We want a slipping member for the overload clutch in a robot's flipper drive. Two per robot, 300 a year. It runs in grease, and slips only when a flipper is struck.

It sits in a conical seat in a bronze worm wheel. From the wheel's face as datum, the seat is 50 mm wide at the mouth, narrows at 8 degrees a side, and is 20 mm deep. The shaft through it has four flats 20.9 mm across on a 24 mm diameter; they run from 0.5 to 19.5 mm inside the face. The part must turn with the shaft and slide along it.

A 40 mm disc spring presses on it from outside with 6.5 kN and must not touch the wheel. The clutch should slip at 138 N m. Wear must not make the part bottom in its seat.

At 8 degrees, 6.5 kN of spring force becomes 6.5 / sin 8 = 46.7 kN against the seat. At 23.7 mm mean radius, 138 N m then needs a friction of 0.125, usual for greased steel on bronze. That is below tan 8 = 0.14, so the cone does not wedge itself fast.

The cone is 19 mm long, and its pressure on the bronze is about 17 MPa. It stands 0.5 mm out of the wheel, so the spring touches only the cone. Inside, 1 mm stays free for wear: the cone ends 18.5 mm deep, and its square meets the end of the shaft's flats at 19.5 mm, before the cone can reach the seat's floor at 20 mm.

It is turned from 16MnCr5, case hardened and ground on the cone, so that the bronze wears and not the steel. The 21 mm square is broached through a 20.5 mm hole and has 2 mm corner radii. It slides on the shaft with 0.1 mm play.

The part in CadQuery (millimetres):

```python
"""Clutch cone. Its outer face is on z = 0, 0.5 mm outside the worm wheel's face; z runs into the wheel."""

import math
import cadquery as cq

EDGE = 0.5  # lead-in chamfers
SQUARE_R = 2  # in the corners of broached squares
CONE_D = 50
CONE_ANGLE = 8
CONE_L = 19
CONE_PROUD = 0.5
CONE_SQUARE = 21
BORE_R = (CONE_SQUARE - 0.5) / 2
BORE_EDGE = 1


def square(across, length):
    return cq.Workplane("XY").rect(across, across).extrude(length).edges("|Z").fillet(SQUARE_R)


def cone_r(deep):
    """The clutch's cone, this far inside the worm wheel."""
    return CONE_D / 2 - deep * math.tan(math.radians(CONE_ANGLE))


CONE_OUTSIDE = [(cone_r(z - CONE_PROUD) - less, z) for z, less in ((0, 0), (CONE_L - EDGE, 0), (CONE_L, EDGE))]
CONE_BORE = [
    (BORE_R + BORE_EDGE, 0),
    (BORE_R, BORE_EDGE),
    (BORE_R, CONE_L - BORE_EDGE),
    (BORE_R + BORE_EDGE, CONE_L),
]

cone = (
    cq.Workplane("XZ")
    .polyline(CONE_OUTSIDE + CONE_BORE[::-1])
    .close()
    .revolve(360, (0, 0, 0), (0, 1, 0))
    .cut(square(CONE_SQUARE, CONE_L))
)

result = cone
```
